Each leg of a standing robot figure hides a steel tube, 40 × 2 mm. This part fixes the tube's foot to the deck plate of the base. Datum: the tube's axis on the plate's top.

- The tube runs through this part and on into a 40.4 mm hole in the plate, which centres it.
- The plate is 8 mm steel with four M8 threads on a 70 mm square.
- A moulded roof lies 19 mm above the plate; screw heads included, all must fit below it.
- The other leg's axis is 140 mm away, and a cable slot begins 52 mm from this one.
- Load: 40 N m of bending in any direction, from a push at the chest, and 100 N of weight.
- The post must come off again.
- 40 a year, indoors.

The tube is steel and the joint to it permanent, so this is S235 plate that can be welded on. It is flat, so laser cutting makes all of it.

It is 90 mm square, which leaves 10 mm of plate outside each bolt centre and 7 mm to the cable slot. At 6 mm thick, with 8 mm cap-screw heads on top, it stands 14 mm high under the 19 mm roof.

With 40 N m the two bolts on the pulling side carry about 250 N each. Their lever to the tube's wall is 15 mm, which bends the plate by 7.5 N m, or 14 MPa over its 90 mm width.

The 40.2 mm bore centres the tube for welding; a jig keeps it square. The four 9 mm holes leave the centring to the tube's end in the plate.

The model, in CadQuery:

```python
"""Post flange."""

import cadquery as cq

FREE = {2: 2.4, 3: 3.4, 4: 4.5, 5: 5.5, 6: 6.6, 8: 9}  # clearance holes
FLANGE, FLANGE_T, FLANGE_HOLES = 90, 6, 70  # four M8 on a 70 square
POST_D = 40
FLANGE_PLAY = 0.2


def flange_blank():
    return (
        cq.Workplane("XY")
        .rect(FLANGE, FLANGE)
        .extrude(FLANGE_T)
        .edges("|Z")
        .fillet(10)
        .faces(">Z")
        .workplane(origin=(0, 0, FLANGE_T))
        .rarray(FLANGE_HOLES, FLANGE_HOLES, 2, 2)
        .hole(FREE[8])
    )


def make_post_flange():
    return (
        flange_blank()
        .faces(">Z")
        .workplane(origin=(0, 0, FLANGE_T))
        .hole(POST_D + FLANGE_PLAY)
    )


result = make_post_flange()
```
